The power cable from the ground plugs into a socket under a drone's belly. Hang that socket from the deck above it, so that the belly cover can drop away without touching a wire.

Coordinates in mm: x across, y rearward, z up. The deck's underside is at z = 32, with M4 screws coming down through it at x = −36, y = −62 and −46. The socket has an M20 x 1 neck, 9 mm long, on an upright axis at x = −38, y = −54. Its 26 mm flange seats from below at z = −47, and a nut 24 mm across flats goes on above. Its leads leave 22 mm above the flange, rise to about z = 10 and then run rearward.

The cover's inside is at x = −66 and z = −48, with a 9 mm bevel between. An earth stud needs the deck free beyond x = −24. Plugging in pushes 50 N along y, 15 mm below the flange. 150 a year.

The socket has to sit 79 mm below the deck with its leads free above it, so the bracket is a C: a head under the deck, a web at the outer side and a foot for the socket. It is laser-cut and folded twice from one strip of 2.66 mm sheet, 30 mm wide. The alloy is 5052-H32, because 6061-T6 would be likely to crack at the 2.7 mm inside radius.

The plug's push acts in the plane of the web. At the deck it makes 50 N × 94 mm = 4.7 N m, and over 399 mm³ that is 12 MPa. The offset of the socket also twists the web, adding about 15 MPa of shear. The head is loaded hardest: it passes the 4.7 N m on to its screws as twist, and 3 × 4700 N mm / (30 × 2.66² mm³) is 66 MPa of shear. 5052-H32 yields in shear at about 110 MPa, so the head holds.

The web stands at x = −60 and the lower bend's round corner clears the cover's bevel. The head stops at x = −29, short of the earth stud. It carries clinch nuts, so the screws go in from above the deck with no loose nut to hold.

The model, in build123d:

```python
"""Inlet bracket, in the brief's coordinates."""

from build123d import *

CLINCH_HOLES = {3: 4.2, 4: 5.4}
DECK_Z = 32
DECK_T = 2.66
RAIL_BEND = 2.7
POWER_INLET = (-38, -54)
INLET_HOLE = 20.3
INLET_WEB_X, INLET_HEAD_X, INLET_FOOT_X, INLET_FOOT_Z, INLET_BRACKET_WIDTH = -60, -29, -23, -47, 30
INLET_SCREWS = [(-36, POWER_INLET[1] + y) for y in (-8, 8)]
UP = (Align.CENTER, Align.CENTER, Align.MIN)
Z = Vector(0, 0, 1)


def aim(at, way, across=None):
    """A place whose z axis points along way."""
    return Plane(origin=Vector(at), x_dir=across, z_dir=Vector(way)).location


def boss(at, way, d, length, d_end=None, mode=Mode.ADD):
    """A round boss at a place, or at each of a list of places."""
    with Locations(*[aim(place, way) for place in (at if isinstance(at, list) else [at])]):
        if d_end:
            Cone(d / 2, d_end / 2, length, align=UP, mode=mode)
        else:
            Cylinder(d / 2, length, align=UP, mode=mode)


def bore(at, way, d, depth, d_end=None):
    boss(at, way, d, depth, d_end, Mode.SUBTRACT)


def block(xs, ys, zs, mode=Mode.ADD):
    with Locations((sum(xs) / 2, sum(ys) / 2, sum(zs) / 2)):
        Box(abs(xs[1] - xs[0]), abs(ys[1] - ys[0]), abs(zs[1] - zs[0]), mode=mode)


def rounded(width, height, radius, at=(0, 0)):
    with BuildSketch() as shape:
        with Locations(at):
            RectangleRounded(width, height, radius)
    return shape.sketch


(x, y), bend, height = POWER_INLET, RAIL_BEND + DECK_T, DECK_Z - INLET_FOOT_Z
with BuildPart() as bracket:
    with BuildSketch(Plane.XZ.offset(-y)):
        for inset, mode in ((0, Mode.ADD), (DECK_T, Mode.SUBTRACT)):
            add(rounded(height - 2 * inset, height - 2 * inset, bend - inset, (INLET_WEB_X + height / 2, DECK_Z - height / 2)), mode=mode)
    extrude(amount=INLET_BRACKET_WIDTH / 2, both=True)
    split(bisect_by=Plane.YZ.offset(INLET_FOOT_X), keep=Keep.BOTTOM)
    block((INLET_HEAD_X, 0), (y - INLET_BRACKET_WIDTH, y + INLET_BRACKET_WIDTH), (0, DECK_Z), Mode.SUBTRACT)
    bore((x, y, INLET_FOOT_Z), Z, INLET_HOLE, DECK_T)
    bore([(*at, DECK_Z) for at in INLET_SCREWS], -Z, CLINCH_HOLES[4], DECK_T)

result = bracket.part
```
